Two drive modules lie end to end in the thigh of a walking exoskeleton, and a cable slides from one to the other as the thigh is lengthened. Each module is open at that end. Design the wall that shuts it and guides the cable.

- Datum: the module's end plane, the middle of its width, and the lower cheek's inner face.
- The two cheeks' faces are 34 mm apart. Both have blind holes, 4.2 mm wide and 5 mm deep, 6 mm in from the end and 53 mm to each side.
- The upper cheek is hollow above the place where the cable is tied: 14 mm deep, from 10 mm in from the end, and out to 56 mm to each side.
- Side covers stand at 60 mm to each side.
- A circuit board on the lower cheek reaches to 6 mm from the end and 48 mm to each side.
- Grommet: 16 mm hole, 1.5 mm panel, flange 20 mm wide and 1 mm thick; central, 22.5 mm up.
- The 6.4 mm cable must be tied 24 mm in, 45 mm to one side, 31 mm up.
- The next module can close right up: nothing may stand past the end plane.
- 240 a year.

The wall carries only the cable's pull, but it needs pegs, a stepped hole and a tie bar in one piece. Nylon powder printing gives all of these without a tool.

It is a 2.5 mm sheet, 119 mm long and 33.6 mm high, set 0.5 mm inside the end plane. At both ends it thickens to posts 9.5 mm square. They start 50 mm from the middle, so the board's corners pass 2 mm inside them. Each post has a 3.9 mm peg that stands out 4.2 mm above and below, and reaches 4 mm into each cheek. The cheeks trap the pegs as the module is closed, so the wall needs no screws. Sheet, posts and bar stay 0.2 mm clear of each cheek, because powder printing holds only about ±0.3 mm: a wall exactly as high as the gap could come out at 34.3 mm and prop the cheeks apart. This one comes out at 33.9 mm at most.

Around the 16 mm hole a recess 1 mm deep leaves the 1.5 mm panel that the grommet wants and sinks its flange flush, clear of the next module. From one post a bar, 5 × 5.8 mm in section, runs in beside the cable. The tie goes round both, so a pull stops there and not at the board's plugs.

The model, in CadQuery:

```python
"""End wall."""

import cadquery as cq

THIGH = 410
MODULE_W, MODULE_R, MODULE_L = 68, 60, THIGH / 2
CHEEK = 17
BLOCK_TOP = MODULE_W - CHEEK
WALL_PLAY = 0.2  # to each cheek, as the print may come out 0.3 high
GROMMET = (8, 16, 20)
GROMMET_Z = 39.5
END_PEGS, LINK_TIE, LINK_D = [(199, -53), (199, 53)], (181, -45, 48), 6.4


def both_sides(half):
    """A contour that is symmetric about the x axis, from its +y half."""
    return half + [(x, -y) for x, y in reversed(half)]


def make_end_wall():
    """Shuts the module; the cable slides through its grommet.

    Origin 205 mm in from the end plane, in the middle of the width, 17 mm below the lower cheek's inner face; x runs toward the end, z up.
    """
    x, y, z = LINK_TIE
    wall = (
        cq.Workplane("XY", origin=(0, 0, CHEEK + WALL_PLAY))
        .polyline(both_sides([(MODULE_L - 3, 50), (MODULE_L - 10, 50), (MODULE_L - 10, MODULE_R - 0.5), (MODULE_L - 0.5, MODULE_R - 0.5)]))
        .close()
        .extrude(BLOCK_TOP - CHEEK - 2 * WALL_PLAY)
        .edges("|Z and >X")
        .fillet(2.5)
    )
    # the cable is tied to this bar
    bar = (
        cq.Workplane("XY", origin=(x - 4, y - LINK_D / 2 - 5, z - 3))
        .box(MODULE_L - 9 - (x - 4), 5, BLOCK_TOP - WALL_PLAY - (z - 3), centered=False)
        .edges("|Z")
        .fillet(1)
    )
    pegs = (
        cq.Workplane("XY", origin=(0, 0, CHEEK - 4))
        .pushPoints(END_PEGS)
        .circle(3.9 / 2)
        .extrude(BLOCK_TOP - CHEEK + 8)
    )
    wall = wall.union(bar).union(pegs).edges("<Z or >Z").chamfer(0.5)
    return (
        wall.copyWorkplane(cq.Workplane("YZ", origin=(MODULE_L - 0.5, 0, GROMMET_Z)))
        .cboreHole(GROMMET[1], GROMMET[2] + 0.6, 1, depth=4)
    )


result = make_end_wall()
```
